A short digit of a prosthetic hand has an intermediate gear shaft, 200 of them a year. It turns at about 200 rpm in a cage whose plates have their inner faces 4.5 mm to each side of the mid-plane, in bronze bushes of 2 mm bore and 1.2 mm length, greased. It carries a 36-tooth wheel of module 0.4 with a 3 mm bore, 1.8 mm wide, whose outer face lies at -4.3 mm; the pinion that meshes with it stands opposite the next wheel. It drives a 36-tooth wheel of module 0.4 with -0.3 profile shift, on an axis 9.6 mm away, which lies between +2.5 and +4.3 mm. When a knock makes the digit's clutch slip, the shaft passes 0.2 N m from one wheel to the other.

With 9.6 mm centres, module 0.4 and 36 teeth on the mate, the pinion has 12 teeth. Twelve would be undercut, so it gets a +0.3 shift, which the mate already allows for. It is cut in one piece with the shaft, since its root is just 4 mm across.

The shaft is turned in 42CrMo4, hobbed, hardened and ground. The body is 3.7 mm, below the tooth root, so the hob runs out freely. The pinion spans +2.3 to +4.3 mm and covers its mate's full face.

The wheel is pressed on a 3.02 mm seat against a shoulder at -2.5 mm. The shoulders at the journals stand 0.08 mm off each plate.

At 0.2 N m the pinion's teeth push with 83 N along the pitch circle and 30 N away from the mate. The carried wheel's teeth, on the shaft's other side, add 28 N in the same direction as the 83 and 10 N against the 30. The nearer 1.96 mm journal takes about 78 N of this. That bends it with some 60 MPa at its root. Between the shoulder's gap and the lead-in 0.97 mm of the journal bears, and presses the bush with 41 MPa, briefly.

The part in FreeCAD (millimetres):

```python
"""First shaft."""

import math

import FreeCAD as App
import Part
from FreeCAD import Vector

RUN = 0.04
PRESS = 0.02
MODULE, BACKLASH, SHIFT = 0.4, 0.04, 0.3
PINION = 12
ROOM, END_PLAY = 4.5, 0.08  # half the width between the gear plates, and the play at each shoulder of the shaft
SHOULDER = ROOM - END_PLAY
WHEEL_W = 1.8
FIRST_Z = -4.3
JOURNAL, SEAT, SHAFT_BODY = 2, 3, 3.7
SHORT_JOURNAL = 1.25  # length; this shaft has the short one at both ends


def polar(radius, angle):
    return Vector(radius * math.cos(math.radians(angle)), radius * math.sin(math.radians(angle)), 0)


def turned(profile):
    """The face of a turned part's half section, from (radius, z) points."""
    points = [Vector(r, 0, z) for r, z in profile]
    return Part.Face(Part.makePolygon(points + points[:1]))


def tooth_angle(teeth, radius, shift=0):
    """Half the angle that a 20 degree involute tooth covers at a radius."""
    pressure = math.radians(20)
    involute = lambda a: math.tan(a) - a
    base = MODULE * teeth / 2 * math.cos(pressure)
    thickness = MODULE * (math.pi / 2 + 2 * shift * math.tan(pressure)) - BACKLASH
    return math.degrees(thickness / (MODULE * teeth) + involute(pressure) - involute(math.acos(min(base / radius, 1))))


def tip_radius(teeth):
    return MODULE * (teeth / 2 + 1 + SHIFT)


def gear_face(teeth):
    """A spur gear's outline, with a tooth on +X."""
    tip = tip_radius(teeth)
    root = tip - 2.25 * MODULE
    flank = [(r, tooth_angle(teeth, r, SHIFT)) for r in (root, root + 0.45 * (tip - root), tip)]
    edges = []
    for k in range(teeth):
        middle = 360 * k / teeth
        rising = [polar(r, middle - a) for r, a in flank]
        falling = [polar(r, middle + a) for r, a in reversed(flank)]
        following = polar(root, middle + 360 / teeth - flank[0][1])
        edges += [Part.Arc(*rising).toShape(), Part.LineSegment(rising[-1], falling[0]).toShape(),
                  Part.Arc(*falling).toShape(), Part.LineSegment(falling[-1], following).toShape()]
    return Part.Face(Part.Wire(edges))


def shaft_steps(stop):
    """(diameter, from, to) along a pinion shaft, from its -z journal to its +z one."""
    start, end = -SHOULDER, SHOULDER
    return [
        (JOURNAL - RUN, start - SHORT_JOURNAL, start),
        (SEAT + PRESS, start, stop),
        (SHAFT_BODY, stop, end),
        (JOURNAL - RUN, end, end + SHORT_JOURNAL),
    ]


def stepped(steps):
    """Half section of a stepped shaft, with a lead-in at each end."""
    points = [(d / 2, z) for d, low, high in steps for z in (low, high)]
    (r0, z0), (r1, z1) = points[0], points[-1]
    return [(0, z0), (r0 - 0.2, z0), (r0, z0 + 0.2), *points[1:-1], (r1, z1 - 0.2), (r1 - 0.2, z1), (0, z1)]


teeth, low, high, stop = PINION, 2.3, 4.3, FIRST_Z + WHEEL_W
shaft = turned(stepped(shaft_steps(stop))).revolve(Vector(0, 0, 0), Vector(0, 0, 1), 360)
pinion = gear_face(teeth).translated(Vector(0, 0, low)).extrude(Vector(0, 0, high - low))

result = shaft.fuse(pinion).removeSplitter()
Part.show(result)
```
